Each pole of a circuit breaker has a window at its load end, between the trip unit and the cable terminal. This part shuts that window but lets a key reach the calibration screw. Heights are from the top of the copper strap on which it stands.

- Window: 16 mm wide.
- Guide slot in the plastic base: 22 mm wide and 2.3 mm thick at the top, narrowing to 21.4 × 1.7 mm at height 0.
- The cover closes the slot at 34 mm.
- Calibration screw: M3 with a 1.5 mm hexagon socket, on the centre line at 29 mm. It faces the window and is set after the cover is on.
- It drops in from the front without tools.
- It must insulate at 600 V and withstand brief hot gas.
- 300,000 a year.

The slot already guides and holds the piece, so a flat blank is enough. Vulcanised fibre insulates, stands brief heat and cuts cleanly with a steel-rule die.

The blank is 21 mm wide, which covers the window by 2.5 mm on each side and still drops to the bottom of the tapered slot. It is 1.5 mm thick against 1.7 mm at the slot's narrowest. Its height of 33.4 mm leaves 0.6 mm below the cover. A steel-rule die holds about ±0.25 mm, and fibre swells further in damp air, so the tallest blank has 0.35 mm left for swelling. With only 0.2 mm below the cover, the tallest blanks would stand 0.05 mm too high even when dry, and the cover could clamp on them.

The calibration port is a 3.1 mm hole at 29 mm. It passes a 1.5 mm key with room to find the socket, and leaves 2.85 mm of fibre above it. A dab of silicone closes the port after setting.

The part in build123d (millimetres):

```python
"""End barrier, lying flat: x is the height above the strap, y runs across the window."""

from build123d import *

WALL = 4.5
SHOULDER = 80.8
JOINT = 56.5
SHELF = 20
BAFFLE_W = 21
BAFFLE_T = 1.5
STRAP_T = 2.5
TRIP_AT = Vector(26.5, 59)
ADJUSTER_DROP = 7.5
ADJUSTER_Z = TRIP_AT.Y - ADJUSTER_DROP


def outline(corners):
    """A face from (x, y) or (x, y, radius) corners."""
    anticlockwise = sum(a[0] * b[1] - a[1] * b[0] for a, b in zip(corners, corners[1:] + corners[:1])) > 0
    with BuildSketch() as face:
        Polygon(*[c[:2] for c in (corners if anticlockwise else corners[::-1])], align=None)
        for x, y, radius in [c for c in corners if len(c) == 3]:
            fillet(face.vertices().sort_by_distance((x, y, 0))[0], radius)
    return face.face()


def oblong(x0, x1, width, y=0, *radius):
    return [(x, y + side * width / 2, *radius) for x, side in ((x0, -1), (x1, -1), (x1, 1), (x0, 1))]


# The barrier's gap below the cover takes the die's tolerance and the fibre's swelling
BARRIER, BAFFLE = [oblong(0, top - SHELF - STRAP_T - gap, BAFFLE_W, 0, 1) for top, gap in ((JOINT, 0.6), (SHOULDER - WALL, 0.2))]
PORT = (ADJUSTER_Z - SHELF - STRAP_T, 0)  # for the calibration key; a dab of silicone seals it
VENT_W = 3.1
corners = BARRIER
t = BAFFLE_T
holes = [PORT]
d = VENT_W

with BuildPart() as blank:
    extrude(outline(corners), t)
    for hole in holes:
        with Locations(hole):
            Hole(d / 2)

result = blank.part
```
